The last gear of a small toy drive turns the wheel axle through a clutch that slips when the wheels are forced. Datum: the axle collar's face, distances toward the clutch.

Interfaces:
- Axle seat 2.8 mm across; collar 3.6 mm across. The gear turns freely on the seat when the clutch slips. A sleeve 4.8 mm across ends at 2.4 mm.
- Driving pinion: 10 teeth, module 0.5, 20 degrees, shifted +0.3, 9.0 mm away, from -0.7 to 2.3 mm. Reduce 2.6:1.
- Clutch dog: a ring 5 to 9 mm across, pressed toward the collar by 10 N, with its face at 2.2 mm. It has six radial grooves with 45 degree sides, 0.7 mm deep, 1.8 mm wide at the mouth and 0.4 mm at the floor.
- Housing: 7.2 mm radius.

The clutch slips at 0.055 to 0.065 N m; the axle turns at 150 rpm. Greased, indoors. Make 200,000 a year.

A 2.6:1 reduction from 10 teeth needs 26. Shifted -0.3 to suit the pinion, the gear is 13.7 mm across its tips and clears the housing by 0.35 mm.

Its body is 2.2 mm thick, from the collar to the dog's face. The sleeve ends 0.2 mm farther on, so the gear stays free to turn. At 0.065 N m the tooth force is 0.065 / 0.0065 = 10 N, and 10 / (2.2 x 0.5 x 0.3) gives about 30 MPa at the root. Acetal carries that, and slides well on greased steel.

Six ridges with 45 degree sides stand 0.7 mm out of the clutch face and fill the dog's grooves. They lie 2.9 to 4.4 mm from the axis, inside the dog's ring. Moulding them with the teeth by injection keeps both on one centre.

The 2.9 mm bore leaves 0.05 mm all round. The spring's 10 N bears on the collar over 3.6 mm², or 2.8 MPa.

The part in build123d (millimetres):

```python
"""Output gear, on the axle's line as Z. The collar's face is at Z = 3.5, and the clutch lies toward -Z."""

import math
from build123d import *

SIDES = {1: "left", -1: "right"}
RIB_DRAFT = 0.5
MODULE, SHIFT, BACKLASH = 0.5, 0.3, 0.1
STAGES = [(8, 24), (9, 27), (10, 26), (10, 26)]  # pinion and wheel, from the motor on
THIRD_PLANE = (1.3, 3.5)
GEAR_SEAT_D = 2.8
DOG_TEETH = 6
CLUTCH_RAMP = 45
CLUTCH_LIFT = 0.7
ADD = Mode.ADD
CUT = Mode.SUBTRACT


def sin(degrees):
    return math.sin(math.radians(degrees))


def cos(degrees):
    return math.cos(math.radians(degrees))


def tan(degrees):
    return math.tan(math.radians(degrees))


def polar(r, angle, about=(0, 0)):
    return about[0] + r * cos(angle), about[1] + r * sin(angle)


def sketch(points, inset=0, z=0):
    """A face through corners (x, y) or (x, y, radius), drawn in by inset."""
    corners = [Vector(p[0], p[1], z) for p in points]
    turn = math.copysign(1, sum(a.cross(b).Z for a, b in zip(corners, corners[1:] + corners[:1])))
    runs, edges = [], []
    for point, before, at, after in zip(points, corners[-1:] + corners, corners, corners[1:] + corners[:1]):
        a, b = (at - before).normalized(), (after - at).normalized()
        at += Vector(-a.Y - b.Y, a.X + b.X) * (turn * inset / (1 + a.dot(b)))
        if len(point) == 2:
            runs.append([at])
            continue
        r, half = max(point[2] - inset * turn * math.copysign(1, a.cross(b).Z), 0.2), math.acos(a.dot(b)) / 2
        runs.append([at - a * r * math.tan(half), at + (b - a).normalized() * r * (1 / math.cos(half) - 1), at + b * r * math.tan(half)])
    for run, following in zip(runs, runs[1:] + runs[:1]):
        if len(run) > 1:
            edges.append(Edge.make_three_point_arc(*run))
        if (run[-1] - following[0]).length > 1e-4:
            edges.append(Edge.make_line(run[-1], following[0]))
    return Face(Wire(edges))


def tiers(points, levels, on=Plane.XY, mode=ADD):
    """One outline carried through levels of (height, inset)."""
    return loft([on * sketch(points, inset, z) for z, inset in levels], ruled=True, mode=mode)


def pad(points, z0, z1, draft=1, inset=0, on=Plane.XY, mode=ADD):
    """An extrusion from z0 to z1 that narrows by its draft."""
    if not draft:
        return extrude(on * sketch(points, inset, z0), z1 - z0, dir=on.z_dir, mode=mode)
    return tiers(points, [(z0, inset), (z1, inset + abs(z1 - z0) * tan(draft))], on, mode)


def turned(profile, at=(0, 0), along=(0, 0, 1), arc=None, zero=None, mode=ADD):
    """A profile of (radius, distance) revolved about an axis; arc: only between two angles, counted from zero toward +Z."""
    along, up = Vector(along), Vector(0, 0, 1)
    if arc:
        start, about, angle = Vector(zero) * cos(arc[0]) + up * sin(arc[0]), Vector(zero).cross(up), arc[1] - arc[0]
    else:
        start, about, angle = Vector(1, 0, 0) if along.Z else -up, along, 360
        start = (start - along * start.dot(along)).normalized()
    return revolve(Plane(Vector(at), x_dir=start, z_dir=start.cross(along)) * sketch(profile), Axis(Vector(at), about), angle, mode=mode)


def peg(at, d, z0, z1, draft=RIB_DRAFT, mode=ADD):
    """A round boss or hole, d across at z0, that widens by its draft toward z1."""
    return turned([(0, z0), (d / 2, z0), (d / 2 + abs(z1 - z0) * tan(draft), z1), (0, z1)], at, mode=mode)


def involute(angle):
    return math.tan(angle) - angle


def half_tooth(teeth, shift, r):
    """Half the angle, in radians, that a 20 degree involute tooth takes up at radius r."""
    pitch = MODULE * teeth / 2
    thickness = MODULE * (math.pi / 2 + 2 * shift * tan(20)) - BACKLASH / 2
    return thickness / (2 * pitch) + involute(math.radians(20)) - involute(math.acos(min(pitch * cos(20) / r, 1)))


def spur(teeth, shift, z0, z1):
    pitch = MODULE * teeth / 2
    tip, root = pitch + MODULE * (shift + (0.85 if shift > 0 else 1)), pitch + MODULE * (shift - 1.25)
    foot = max(pitch * cos(20), root + 0.02)
    with BuildSketch(Plane.XY.offset(z0)) as wheel:
        with BuildLine():
            for k in range(teeth):
                flank = lambda s, r, k=k: polar(r, 360 * k / teeth + s * math.degrees(half_tooth(teeth, shift, r)))
                for s in SIDES:
                    Line(flank(s, root), flank(s, foot))
                    ThreePointArc(flank(s, foot), flank(s, (foot + tip) / 2), flank(s, tip))
                Line(flank(-1, tip), flank(1, tip))
                Line(flank(1, root), flank(-1, root, k + 1))
        make_face()
    return extrude(wheel.sketch, z1 - z0, dir=(0, 0, 1))


def clutch_teeth(z, mode=ADD):
    """Ridges that ride out of the dog's grooves at 0.055 to 0.065 N m when greased, and at 0.09 when dry."""
    foot = 0.2 + (CLUTCH_LIFT + 0.1) / tan(CLUTCH_RAMP)
    for k in range(DOG_TEETH):
        on = Plane((0, 0, 0), x_dir=(*polar(1, 360 * k / DOG_TEETH + 90), 0), z_dir=(*polar(1, 360 * k / DOG_TEETH), 0))
        pad([(-foot, z + 0.1), (foot, z + 0.1), (0.2, z - CLUTCH_LIFT), (-0.2, z - CLUTCH_LIFT)], 2.9 if mode == ADD else 2.2, 4.4 if mode == ADD else 4.8, 0, on=on, mode=mode)


with BuildPart() as gear:
    spur(STAGES[3][1], -SHIFT, *THIRD_PLANE)
    clutch_teeth(THIRD_PLANE[0])
    peg((0, 0), GEAR_SEAT_D + 0.1, -1, 6, 0, CUT)

result = gear.part
```
